Hot air in an incubator shaker flows under a steel ceiling, with the painted top cover just above it. The space between them needs insulation that keeps the heat in and the cover cooler.

Datum: the middle one of three standoffs on the ceiling.

- Standoffs: 7.1 mm across, in a row at x -230, 0 and 230 mm. They pass through the space.
- Ceiling: runs from 18 mm ahead of the row to 171 mm behind it.
- Height between ceiling and top cover: 10.5 mm.
- Side walls: tabs with nuts for the cover's screws reach in to x ±247.5 mm.
- In front, the air duct closes the space 16 mm ahead of the row.
- Chamber air reaches 80 °C. The last 39 mm lie over the shaft of a 1,000 W heater, whose top is about 70 mm below the ceiling; its heat rises there if the fans stop.
- 1,500 pieces a year, with nothing resting on them.

Most of this ceiling sees 80 °C, but its rear strip takes the heater's plume if the fans stop. One material that stands both is simpler than two, so the whole piece is ceramic fibre board, cut flat with a knife, its holes punched.

The space is 10.5 mm high and the board 10 mm thick, so it nearly fills it and the cover doesn't press on it. It is 491 mm wide, which lets it slide in between the wall tabs with 2 mm on each side. The price is a strip of ceiling along each wall that stays bare.

From front to back it measures 185 mm: 14 mm ahead of the standoffs, clear of the duct's front, and 171 mm behind them, to the end of the ceiling. Three 10 mm holes go over the 7.1 mm standoffs with about 1.5 mm all round. The standoffs also keep the board from sliding, and silicate cement holds it down.

The model, in build123d:

```python
"""Roof insulation."""

from build123d import *

CUT = Mode.SUBTRACT
BROW = (127, 525)
WALL_X = 267.5
FOAM_T = 10
DUCT_SCREW_Y = 141
DUCT_SCREW_X = (-230, 0, 230)
BULKHEAD_Y = 312


def rod(d, z0, z1, mode=Mode.ADD):
    with Locations((0, 0, (z0 + z1) / 2)):
        Cylinder(d / 2, abs(z1 - z0), mode=mode)


def block(x, y, z0, z1, mode=Mode.ADD):
    with Locations((0, 0, (z0 + z1) / 2)):
        Box(x, y, abs(z1 - z0), mode=mode)


def holes(places, d, depth=4):
    with Locations(*places):
        rod(d, -depth, depth, CUT)


with BuildPart() as board:  # lies on the ceiling, between the walls' tabs
    with Locations((0, (BROW[0] + BULKHEAD_Y) / 2 - DUCT_SCREW_Y)):
        block(2 * WALL_X - 44, BULKHEAD_Y - BROW[0], 0, FOAM_T)
    holes([(x, 0) for x in DUCT_SCREW_X], 10, FOAM_T)

result = board.part
```
